Each stacked pair of network ports shows its link state through two arrow-shaped holes between the upper and lower port. The lamps sit on the circuit board behind the port connector. This part brings their light forward.

Positions are from the ports' middle (x), the panel's face (y, rearward) and the board's top (z).

- Arrows: at x = ±7.1, z = 12.6, each 2.2 × 2.8 mm, in a sheet whose inner side is at y = -0.75.
- Lamps: at x = ±7.1, y = 66.5, up to 1.0 mm high, shining upward.
- The connector's body stands from y = 56.1 to 63.5. Two holes run through it at x = ±7.1, each 2.2 mm wide, from z = 11.6 to 13.8.
- The metal cage's rear wall has its inner side at y = 69.25.
- The part goes in from the rear before the cage closes, and must then stay put without further work.
- 72,000 are needed a year.

Light must travel 67 mm forward and turn once through a right angle. Clear polycarbonate does both, and injection moulding makes the two paths as one piece.

Two rods, 2 mm square, lie in the connector's holes with 0.1 mm to spare each side and end 0.25 mm behind the arrows. At the rear each has a leg down to z = 1.2, just above its lamp. A 45° face over the leg turns the light forward. Polycarbonate reflects totally beyond about 39°, so the face needs no coating.

A cross-bar 1.5 mm thick joins the rods and rests against the connector's back. A short tongue from it reaches y = 69, 0.25 mm from the cage's wall. Bar and tongue trap the part lengthwise with no glue or clip. They don't hold the rods level, though: plain rods would have 0.2 mm of play in height and in width over the holes' length of 7.4 mm, so their front ends, 56.6 mm ahead of the connector, could droop or swing by 1.5 mm, and drooped they would stand behind only the lowest 0.9 mm of the arrows. So each rod has pointed crush ribs from y = 56.5 to 63.5, 0.25 mm high on top and 0.15 mm along the foot of both sides. They press in the hole by 0.05 mm, take up the play and keep the rods behind the middle 2 mm of the arrows' height. Ribs on the outer sides alone would push the front ends towards each other, since only the bar behind the connector holds the rods apart. The part is pushed home on the backs of both legs, close under the rods, as a push on the tongue could bend the bar.

The mould parts along the rods' underside. The legs taper by 0.6° a side below it so that they release, and the gate sits on the tongue, out of the light's way.

The model, in CadQuery:

```python
"""Light pipe."""

import cadquery as cq

SIDES = (1, -1)  # right, left
DRAFT = 0.6
PORT_H = 8.8
PORT_RISE = 15.9
FOIL = 0.25
MOUTH, CAGE_END = -1, 69
DIVIDER_Z, DIVIDER_H = FOIL + PORT_H, PORT_RISE - PORT_H
DIVIDER_MID = DIVIDER_Z + DIVIDER_H / 2
ARROW_X = 7.1
PIPE, PIPE_Y, LED_H = 2, 66.5, 1.2
RIB_TOP, RIB_SIDE, RIB_L = 0.25, 0.15, 7  # crush ribs, each 0.05 higher than the gap it fills in the connector's hole

RISER_Y = PIPE_Y - PIPE / 2 - 2

under = DIVIDER_MID - PIPE / 2

part = cq.Workplane("XY", origin=(-ARROW_X, RISER_Y, under)).box(2 * ARROW_X, 1.5, 1.5, centered=False)
for s in SIDES:
    pipe = (
        cq.Workplane("YZ", origin=(s * ARROW_X, 0, 0))
        .polyline([
            (MOUTH + 2 * FOIL, under),
            (PIPE_Y + PIPE / 2, under),
            (PIPE_Y + PIPE / 2, under + 0.3),
            (PIPE_Y - 0.7, under + PIPE),
            (MOUTH + 2 * FOIL, under + PIPE),
        ])
        .close()
        .extrude(PIPE / 2, both=True)
    )
    leg = (
        cq.Workplane("YX", origin=(s * ARROW_X, PIPE_Y, under))
        .rect(PIPE, PIPE)
        .extrude(under - LED_H, taper=DRAFT)
    )
    # a triangle whose corners stand out of the rod as ribs, widest where the mould parts
    ribs = (
        cq.Workplane("XZ", origin=(s * ARROW_X, RISER_Y, under))
        .polyline([(-PIPE / 2 - RIB_SIDE, 0), (PIPE / 2 + RIB_SIDE, 0), (0, PIPE + RIB_TOP)])
        .close()
        .extrude(RIB_L)
    )
    part = part.union(pipe).union(leg).union(ribs)

# stops on the cage's rear wall
stop = cq.Workplane("XY", origin=(-1, RISER_Y, under)).box(2, CAGE_END - RISER_Y, 1.5, centered=False)

result = part.union(stop)
```
